Design the piece that ties a pick robot's two platform cheeks together and carries the turning tool flange between them. Heights are from the platform's pivot axes, sideways sizes from the tool axis. The cheeks' inner faces are 84 mm apart, and each is 21 mm thick with its lower edge at -29 mm. The flange runs in a double-row bearing, 25 x 37 x 10 mm, between -20 and -30. The flange is 63 mm across; its upper face, at -30, has a groove 2.5 mm deep from 28.5 to 42.5 mm across. A clamp screw above the bearing, at -14 and 7.5 mm off the axis, is tightened with a key from the side. The load is 360 N down and 240 N sideways, acting at -142. The flange must lock at one angle with a 4 mm pin, 27 mm off the axis. Carton dust is about. One per robot, 100 a year.

Everything hangs from this piece, so the bearing is pressed in from above onto a lip 1.5 mm thick with a 33 mm bore. The sideways load makes 240 x 117 mm = 28 N m at the bearing. Even if the lip took all of that and the 360 N, its shear would be about 20 MPa. A 60 mm recess above takes a retaining ring with six M3 screws.

The block is 17 mm thick and fills the 84 mm between the cheeks. Tongues 5.5 mm thick run 14 mm under each cheek, let into its lower edge, and six M4 countersunk screws hold them from below. The tongues locate the cheeks, so the screws needn't.

A groove underneath, 41 to 65 mm across and 2.5 deep, lets the flange's rim turn inside it with 0.75 to 1 mm clearance, which makes dust take a bent path. The hole for the locking pin is in its roof. A notch in the top lets the key in.

I mill it from 6061 plate, from above and then from below.

The part in build123d (millimetres):

```python
"""Platform floor. Built upright about the point midway between the pivots."""

import math
from build123d import *

LEAD = 0.5
PRESS = 0.02
CAP_THREAD = 6.5
CAP_PLAY = 0.2
CHEEK_IN = 42
FLOOR_HALF, FLOOR_TOP, FLOOR_SEAT, FLOOR_BOTTOM = 38, -14.5, -20, -31.5
FLOOR_GROOVE, FLOOR_GROOVE_TOP = (41, 65), -29  # the flange's rim turns in it
KEY_NOTCH, KEY_NOTCH_FLOOR = 8, -18  # lets a key reach the clamp screw above the bearing
TONGUE_TOP = -26
TONGUE_REACH = 14
TONGUE_CORNER = 6
TONGUE_SCREWS = (-27, 3, 27)
TOOL_AXIS_BEARING, FLOOR_LIP = (25, 37, 10), 33  # double-row angular contact
RETAINER_D = 60
RETAINER_CIRCLE = 50
RETAINER_SCREWS = 6
FACE_MASTER_PIN, FACE_MASTER_AT, FACE_MASTER_DEPTH = 4, (0, 27), 5  # a pin goes up through the flange into the floor, and locks the flange at one angle
CLAMP_SCREW = (-7.5, 27)
PITCH = {2.5: 0.45, 3: 0.5, 4: 0.7, 5: 0.8, 6: 1, 8: 1.25, 12: 1.75, 20: 1}
CORE = {2.5: 2.05, 3: 2.5, 4: 3.3, 5: 4.2, 6: 5, 8: 6.8, 12: 10.2}
CLEAR = {2.5: 2.9, 3: 3.4, 4: 4.5, 5: 5.5, 6: 6.6, 8: 9, 12: 13.5}
DOWN = (Align.CENTER, Align.CENTER, Align.MAX)


def polar(radius, angle):
    return Vector(radius * math.cos(math.radians(angle)), radius * math.sin(math.radians(angle)))


def ring_of(circle, count, first=0):
    return [tuple(polar(circle / 2, first + 360 * k / count))[:2] for k in range(count)]


def level(z):
    """A face that looks up."""
    return Plane.XY.offset(z)


def under(points, z):
    """Places on a face that looks down."""
    return [Location((x, y, z), (180, 0, 0)) for x, y in points]


def pocket(d, depth):
    Cylinder(d / 2, depth, align=DOWN, mode=Mode.SUBTRACT)


def lead_in(d, size=LEAD):
    Cone(d / 2, d / 2 + size, size, align=DOWN, mode=Mode.SUBTRACT)


def seat_of(bearing):
    return bearing[1] - (PRESS if bearing[1] > 20 else PRESS / 2)


def bearing_seat(bearing, depth, lead=LEAD):
    pocket(seat_of(bearing), depth)
    lead_in(seat_of(bearing), lead)


def tapped(size, depth):
    """A blind thread; its core hole goes two pitches further."""
    pocket(size, depth)
    pocket(CORE[size], depth + 2 * PITCH[size])


def countersunk(size):
    """A through hole for an ISO 10642 screw."""
    Hole(CLEAR[size] / 2)
    lead_in(CLEAR[size], (2.24 * size - CLEAR[size]) / 2)


def section(*points, plane=Plane.XZ):
    """Half a section, to be revolved."""
    with BuildSketch(plane) as half:
        Polygon(*points, align=None)
    return half.sketch


def face_groove(inside, outside, low, high):
    revolve(section((inside / 2, low), (outside / 2, low), (outside / 2, high), (inside / 2, high)), Axis.Z, mode=Mode.SUBTRACT)


RETAINER_HOLES = ring_of(RETAINER_CIRCLE, RETAINER_SCREWS)
TONGUE_Y = CHEEK_IN + TONGUE_REACH / 2
TONGUE_HOLES = [(x, y) for y in (-TONGUE_Y, TONGUE_Y) for x in TONGUE_SCREWS]


def tongue_outline(play=0.0):
    """Both tongues of the floor, seen from above."""
    with BuildSketch() as outline:
        RectangleRounded(2 * (FLOOR_HALF + play), 2 * (CHEEK_IN + TONGUE_REACH + 4 * play), TONGUE_CORNER)
    return outline.sketch


def key_notch_outline():
    with BuildSketch() as outline:
        with Locations((0, CLAMP_SCREW[0])):
            Rectangle(FLOOR_HALF + KEY_NOTCH, KEY_NOTCH, align=(Align.MAX, Align.CENTER))
    return outline.sketch


with BuildPart() as floor:
    extrude(level(FLOOR_BOTTOM) * tongue_outline(), TONGUE_TOP - FLOOR_BOTTOM)
    with Locations((0, 0, FLOOR_TOP)):
        Box(2 * FLOOR_HALF, 2 * CHEEK_IN, FLOOR_TOP - FLOOR_BOTTOM, align=DOWN)
        CounterBoreHole(FLOOR_LIP / 2, (RETAINER_D + CAP_PLAY) / 2, FLOOR_TOP - FLOOR_SEAT)
    extrude(level(FLOOR_TOP) * key_notch_outline(), KEY_NOTCH_FLOOR - FLOOR_TOP, mode=Mode.SUBTRACT)
    face_groove(*FLOOR_GROOVE, FLOOR_BOTTOM, FLOOR_GROOVE_TOP)
    with Locations((0, 0, FLOOR_SEAT)):
        bearing_seat(TOOL_AXIS_BEARING, TOOL_AXIS_BEARING[2])
        with Locations(*RETAINER_HOLES):
            tapped(3, CAP_THREAD)
    with Locations(*under(TONGUE_HOLES, FLOOR_BOTTOM)):
        countersunk(4)
    with Locations(*under([FACE_MASTER_AT], FLOOR_GROOVE_TOP)):
        pocket(FACE_MASTER_PIN, FACE_MASTER_DEPTH)

result = floor.part
```
